Front lever of wire stripper pliers: lower jaw, upper handle. 100,000 a year, for damp sites. Datum: pivot on the joint face; x towards the handle end, y up, shut, mm.
- Turns on a 7.96 journal. The rear lever lies on the joint face, but both noses and handles share one plane.
- The rear lever's stripping edges for 0.8, 1.0, 1.3, 1.6, 2.0 and 2.6 conductors are at x = −55.5, −52.4, −48.5, −43.9, −39, −33. Its cutter has radius 10 about (−19.2, −10.3); its stop face is y = 2.4, x = 64 to 66.
- Screws M5, M4.5, M4, M3.5, M3 thread in at radius 11.5: 79, 27.5, −24, −75.5, −127°.
- Holds a 4 × 4 roller, 1.8 proud (radius 18, 38°); a 1.8 spring end, 2 deep (radius 7.62, 144.5°); a 13.6 × 0.6 blade across a 12 mm window at (42.5, 12.8).
- A latch bears at x = 9, y = −15 to −20.
- Turns 8 and 10 mm nuts.
- Crimps: three punches enter the rear lever's nests, floors y = −2.2, −3.2, −3.8 at x = 42.4 to 45.3, 50.1 to 53.8, 58.6 to 62.7. Clears the rear teeth beside them, tops y = 3.1, 2.8, 2.3 at x = 36.8 to 41.9, 46 to 49.6, 54.6 to 58.
- Grips with its nose against the rear lever's, whose face is y = 0.03, x = −75 to −65.
- Its moulded grip takes 400 N at x = 120.

One lever has to cut, thread, grip and resist rust, so I take 3 mm stainless 420 strip, blanked and later hardened. Two joggles of 1.4 mm bring nose and handle into the shared plane; the joint face between them is ground, leaving 2.9 mm.

The stripping notches are half-round, 0.1 mm over the conductor, and run through as straight grooves leaning 35°. They can be broached soft and sharpened by grinding the joint face. The cutter is a 10 mm hollow edge bevelled at 52°.

The five screw holes are tapped before hardening. Roller and spring end sit in blind holes 2.2 mm deep, which leaves 0.7 mm of steel in front. The blade gets slots 0.1 mm larger than itself.

Both spanner notches open through the jaw's back, 0.1 mm over the nut. The latch bears on a step behind them. Three 5 mm holes in the tang let a moulded grip lock through it.

The model, in FreeCAD:

```python
"""Front half."""

from math import atan, atan2, cos, radians, sin, tan

import FreeCAD as App
import Part
from FreeCAD import Vector

STRIP = 3.0
GRIND = 0.1  # taken off the joint face
PLATE = STRIP - GRIND
TIP = -75
JOGGLES, JOGGLE_LENGTH = (-62.2, 31), 3.2  # they bring nose, crimper and tang into the middle plane
GROUND = (-59.5, 29.3)  # ends of the ground joint face
ARM_EDGE, BOSS_R, CORNER_R = 23, 17, 0.6
TOOTH_X, TOOTH_PITCH, TOOTH_DEPTH, TOOTH_LAND, TEETH = -74, 1.1, 0.55, 0.4, 9
SHUT_Y, NOSE_GAP = 2.4, 0.03  # shutting ends on the crimper's last tooth, so a squeeze doesn't bow the jaws; the nose stays just apart
OVAL_X, OVAL = -61.3, (3.4, 1.0)
LAP = 0.2  # each stripping edge passes the centre line by this
BEVEL, EDGE_BEVEL = 52, 60  # to the plate: of the cutter, and of the stripping edge
WIRES = {0.8: -55.5, 1.0: -52.4, 1.3: -48.5, 1.6: -43.9, 2.0: -39, 2.6: -33}  # conductor: x
WIRE_PLAY, NOTCH_LEAN, NOTCH_FLARE, FLANK = 0.1, 35, 35, 1.2  # a shut notch is the conductor's size and this play
CUTTER_AT, CUTTER_R, CUTTER_ARC = (-19.2, 10.3), 10, (225, 335)  # the rear half has the same edge
SPANNERS, SPANNER_PLAY = {10: (-25.7, -17.3), 8: (-11.2, -19)}, 0.1  # ISO 691 openings for ISO 4032 nuts M6 and M5
SCREWS = {5: 0.8, 4.5: 0.75, 4: 0.7, 3.5: 0.6, 3: 0.5}  # ISO 261 coarse threads: pitch
SHEAR_R, SHEAR_FIRST, SHEAR_STEP = 11.5, 79, -51.5
WINDOW_AT = (42.5, 12.8)
WINDOW_D = 12
TANG_END = 151.5
CRIMPER_END = 66.4  # alike on both halves, so that the mould shuts off on either
TANG_HOLES, TANG_HOLE_D = [(x, 16.4) for x in (98, 113, 128)], 5  # the grip is moulded through them
EDGE = [(-59.3, LAP, 0), (-30.7, LAP, 0), (-28, 2.1, 0), (-22, 2.1, 0)]
BACK = [(-9.6, 6.2, 0), (-6.8, 15.4, 12), (3, 19.7, 20), (20, 22.4, 80), (31, ARM_EDGE, 60)]
TANG = [(49, ARM_EDGE, 0), (TANG_END, 22.5, 1.5), (TANG_END, 10.5, 10), (67, 9.7, 3), (CRIMPER_END, 6.5, 0)]
THROAT = [(33.3, 0.9, 0.6), (32.4, 3.2, 1), (29, 3.2, 0.8), (28.3, 0.9, 1), (10, 0.9, 0)]
NOSE = [(-64, -6.6, 60), (TIP, -2.9, 0.8), (TIP, -NOSE_GAP, 0.2), (OVAL_X, -NOSE_GAP, 0)]
PUNCHES = [(CRIMPER_END, SHUT_Y, 0.4), (62.3, SHUT_Y, 1.2), (61.9, -2.1, 0.3), (58.8, -2.1, 0.3), (58.4, 2.9, 2), (54.1, 2.9, 2),
           (53.4, -1.8, 0.3), (50.4, -1.8, 0.3), (50, 3.4, 2.2), (45.3, 3.4, 2.2), (44.9, -1.4, 0.3), (42.8, -1.4, 0.3),
           (42.3, 3.6, 3.5), (35.9, 3.7, 0.8), (35.4, 0.9, 0.5)]
STEP = [(9.1, -13, 0), (8.1, -21, 2.5)]  # the latch bears on this face
HEEL = [*STEP, (1.5, -23.9, 12), (-5.4, -22.3, 8), (-8, -18.8, 0), (-14, -19.8, 0), (-22, -19.6, 0), (-29, -18.1, 0),
        (-35.5, -18.1, 4), (-47, -9.7, 24)]
BORE = 8
COIL_R, COIL_START, COIL_ANGLE, HOOK_R = 7.3, -18, 1260, 2.2
HOOK_HOLE_D, BLIND_DEPTH = 1.9, 2.2
ROLLER_D = 4
ROLLER_PLAY = 0.1
STOP_R = 18
STOP_ANGLE = 38
BLADE_L = 13.6
BLADE_T = 0.6
BLADE_PLAY = 0.1  # in its slots, until the staking swells it
LATCH_PLAY = 0.7  # degrees that the latched tool stands open


def line(start, end):
    return Part.LineSegment(start, end).toShape()


def arc(start, end, centre):
    """The shorter arc about centre."""
    middle = (start - centre) + (end - centre)
    return Part.Arc(start, centre + middle.normalize() * start.distanceToPoint(centre), end).toShape()


def polygon(points):
    """Closed wire through points of x, y and, if not 0, z."""
    points = [Vector(*p) for p in points]
    return Part.makePolygon([*points, points[0]])


def prism(wire):
    """Prism on a flat outline, well past both sides of the strip."""
    return Part.Face(wire).translated(Vector(0, 0, -2 * STRIP)).extrude(Vector(0, 0, 4 * STRIP))


def through_hole(x, y, d):
    return Part.makeCylinder(d / 2, 4 * STRIP, Vector(x, y, -2 * STRIP))


def upright_edges(blank):
    """Edges of a prism that run from its bottom to its top."""
    return [e for e in blank.Edges if abs(e.CenterOfMass.z) < STRIP]


def outline(corners):
    """Closed outline through corners of x, y and fillet radius; the first corner is sharp."""
    first = Vector(*corners[0][:2])
    at, edges = first, []
    for before, (x, y, radius), after in zip(corners, corners[1:], [*corners[2:], corners[0]]):
        corner = Vector(x, y, 0)
        if radius == 0:
            edges.append(line(at, corner))
            at = corner
            continue
        back = (Vector(*before[:2]) - corner).normalize()
        on = (Vector(*after[:2]) - corner).normalize()
        half = back.getAngle(on) / 2
        reach = radius / tan(half)
        start, end = corner + back * reach, corner + on * reach
        centre = corner + (back + on).normalize() * (radius / sin(half))
        edges += [line(at, start), arc(start, end, centre)]
        at = end
    edges.append(line(at, first))
    return Part.Wire(edges)


def shear_holes():
    """Thread and place of each screw shear."""
    return {d: polar(SHEAR_R, SHEAR_FIRST + k * SHEAR_STEP) for k, d in enumerate(SCREWS)}


def polar(radius, angle):
    return Vector(radius * cos(radians(angle)), radius * sin(radians(angle)), 0)


def hook_hole():
    """Where the spring's end lies in the front half."""
    coil_end = COIL_START - COIL_ANGLE - LATCH_PLAY
    return polar(COIL_R, coil_end) + polar(HOOK_R, coil_end - 90)


def joggled_strip(width=70):
    rise = STRIP / 2 - GRIND
    angle = 2 * atan(rise / JOGGLE_LENGTH)
    run = JOGGLE_LENGTH / 2
    radius = run / sin(angle)  # of the strip's middle plane
    up, down = JOGGLES

    def point(x, z):
        return Vector(x, -width / 2, z)

    def side(h):
        """Edges from the tip to the tang, at h from the strip's middle plane."""
        dx, dz = h * sin(angle), h * cos(angle)
        up_start, up_middle, up_end = point(up - run, h), point(up - dx, rise / 2 + dz), point(up + run, rise + h)
        down_start, down_middle, down_end = point(down - run, rise + h), point(down + dx, rise / 2 + dz), point(down + run, h)
        return [
            line(point(TIP - 10, h), up_start),
            arc(up_start, up_middle, point(up - run, radius)),
            arc(up_middle, up_end, point(up + run, rise - radius)),
            line(up_end, down_start),
            arc(down_start, down_middle, point(down - run, rise - radius)),
            arc(down_middle, down_end, point(down + run, radius)),
            line(down_end, point(TANG_END + 10, h)),
        ]

    h = STRIP / 2
    profile = Part.Wire([
        *side(h),
        line(point(TANG_END + 10, h), point(TANG_END + 10, -h)),
        *reversed(side(-h)),
        line(point(TIP - 10, -h), point(TIP - 10, h)),
    ])
    return Part.Face(profile).extrude(Vector(0, width, 0))


def front_blank():
    blank = prism(outline([*EDGE, *BACK, *TANG, *PUNCHES, *THROAT, *HEEL, *NOSE]))
    bottom, top = Vector(0, -BOSS_R, 0), Vector(0, BOSS_R, 0)
    boss = prism(Part.Wire([Part.Arc(bottom, Vector(BOSS_R, 0, 0), top).toShape(), line(top, bottom)]))
    blank = blank.fuse(boss).removeSplitter()
    corner = min(upright_edges(blank), key=lambda e: e.CenterOfMass.distanceToPoint(Vector(BOSS_R, 0, 0)))
    blank = blank.makeFillet(CORNER_R, [corner])

    for size, (x, y) in SPANNERS.items():
        r = (size + SPANNER_PLAY) / 2
        shoulder, peak = y + r * tan(radians(30)), y + r / cos(radians(30))
        opening = prism(polygon([(x - r, y - size), (x + r, y - size), (x + r, shoulder), (x, peak), (x - r, shoulder)]))
        blank = blank.cut(opening)
        corners = [
            e for e in upright_edges(blank)
            if e.CenterOfMass.y < -10 and abs(e.CenterOfMass.x - x) < size / 2 + SPANNER_PLAY
        ]
        blank = blank.makeFillet(CORNER_R, corners)

    teeth = []
    for k in range(TEETH):
        x, half_width = TOOTH_X + k * TOOTH_PITCH, (TOOTH_PITCH - TOOTH_LAND) / 2
        teeth.append(prism(polygon([(x, -TOOTH_DEPTH), (x + half_width, 0), (x - half_width, 0)])))

    oval = Part.Ellipse(Vector(OVAL_X, 0, 0), *OVAL).toShape()
    return (
        blank.cut([through_hole(x, y, TANG_HOLE_D) for x, y in TANG_HOLES])
        .cut(through_hole(*CUTTER_AT, 2 * CUTTER_R))
        .cut(prism(Part.Wire([oval])))
        .cut(teeth)
    )


def edge_bevel():
    """What the wheel takes off along the stripping edge."""
    run = PLATE / tan(radians(EDGE_BEVEL))
    (x0, _, _), (x1, y1, _), (x2, y2, _), (x3, _, _) = EDGE
    shift = run * tan(atan2(y2 - y1, x2 - x1) / 2)
    front = polygon([(x0, y1), (x1, y1), (x2, y2), (x3, y2), (x3, 6), (x0, 6)])
    back = polygon([(x0, y1 - run, PLATE), (x1 + shift, y1 - run, PLATE), (x2 + shift, y2 - run, PLATE),
                    (x3 + run, y2 - run, PLATE), (x3 + run, 6 + run, PLATE), (x0, 6 + run, PLATE)])
    return Part.makeLoft([front, back], True, True)


def hollow_bevel(centre, radius, arc, edge_z, back_z):
    """What the wheel takes off along a hollow edge."""
    profile = polygon([(radius - 1, 0, edge_z), (radius, 0, edge_z),
                       (radius + PLATE / tan(radians(BEVEL)), 0, back_z), (radius - 1, 0, back_z)])
    return (
        Part.Face(profile)
        .revolve(Vector(0, 0, 0), Vector(0, 0, 1), arc[1] - arc[0])
        .rotated(Vector(0, 0, 0), Vector(0, 0, 1), arc[0])
        .translated(Vector(*centre, 0))
    )


def notch(wire, x):
    """A slanted groove that ends in a stripping notch: half a circle, and flanks that lead the wire in."""
    r = (wire + WIRE_PLAY) / 2
    mouth = r + FLANK * tan(radians(NOTCH_FLARE))
    lean = Vector(0, -sin(radians(NOTCH_LEAN)), cos(radians(NOTCH_LEAN))) * (2 * STRIP)
    left, right = Vector(-r, 0, 0), Vector(r, 0, 0)
    profile = Part.Wire([
        Part.Arc(left, Vector(0, -r, 0), right).toShape(),
        line(right, Vector(mouth, FLANK, 0)),
        line(Vector(mouth, FLANK, 0), Vector(-mouth, FLANK, 0)),
        line(Vector(-mouth, FLANK, 0), left),
    ])
    return Part.Face(profile).translated(Vector(x, 0, 0) - lean).extrude(lean * 2)


# joggles, ground face and bevels
part = (
    front_blank()
    .common(joggled_strip())
    .cut(Part.makeBox(GROUND[1] - GROUND[0], 60, 1, Vector(GROUND[0], -30, -1)))
    .cut(edge_bevel())
    .cut(hollow_bevel(CUTTER_AT, CUTTER_R, CUTTER_ARC, 0, PLATE))
)
for wire, x in WIRES.items():
    part = part.cut(notch(wire, x))

# bore, screw shears and window
part = part.cut(through_hole(0, 0, BORE))
for thread, at in shear_holes().items():
    part = part.cut(through_hole(at.x, at.y, thread))
part = part.cut(through_hole(*WINDOW_AT, WINDOW_D))
slot_l, slot_t = BLADE_L + BLADE_PLAY, BLADE_T + BLADE_PLAY
part = part.cut(
    Part.makeBox(slot_l, slot_t, 4 * STRIP, Vector(WINDOW_AT[0] - slot_l / 2, WINDOW_AT[1] - slot_t / 2, -2 * STRIP))
)

# blind holes in the joint face, for the spring's hook and the stop roller
for d, at in ((HOOK_HOLE_D, hook_hole()), (ROLLER_D + ROLLER_PLAY, polar(STOP_R, STOP_ANGLE))):
    part = part.cut(Part.makeCylinder(d / 2, BLIND_DEPTH, at))

result = part
Part.show(result)
```
